A swinging console hangs on the outside of a machine. Inside, a steel bracket takes its load to the table: an upright plate 10 mm thick against the wall, welded to a flat foot 8 mm thick. The corner between them needs stiffening on both sides of the centre line.

From the inner corner, the foot runs 108 mm inward and the upright rises 97 mm. The foot is 76 mm wide. Two M8 cap screws hold it down, on the centre line 48 and 93 mm from the corner; a key must reach them. A 30 mm cable hole goes through the upright on the centre line, 44 mm up.

The console's weight and a person pulling on it give 190 N m about the corner, shared by two stiffeners. Forty a year, painted.

Each stiffener takes 95 N m. A triangular plate does this with the least material, because the load runs along its sloping edge. It is laser-cut from 5 mm S235 and welded to both plates, one 30 mm to either side of the centre line. That leaves 55 mm between them for the screws, the key and the cable.

It is 100 mm long and 90 mm high, so it uses nearly the whole foot and upright and still leaves room for a weld round its ends. The weakest section runs from the inner corner to the sloping edge, 68 mm. Its modulus is 5 × 68²/6 = 3,850 mm³, and the stress 95,000/3,850 = 25 MPa.

The inner corner is cut off by 8 mm to clear the weld between foot and upright. Both tips end in blunt 10 mm edges, since a sharp point would burn away in welding.

The model, in FreeCAD:

```python
"""Arm gusset."""

import FreeCAD as App
import Part
from FreeCAD import Vector

ARM_GUSSET = (100, 5, 90)

long, thick, high = ARM_GUSSET
points = [(-8, 0), (0, 8), (0, high), (-10, high), (-long, 10), (-long, 0)]
outline = Part.makePolygon([Vector(x, -thick / 2, z) for x, z in points + points[:1]])
piece = Part.Face(outline).extrude(Vector(0, thick, 0))

result = piece
Part.show(result)
```
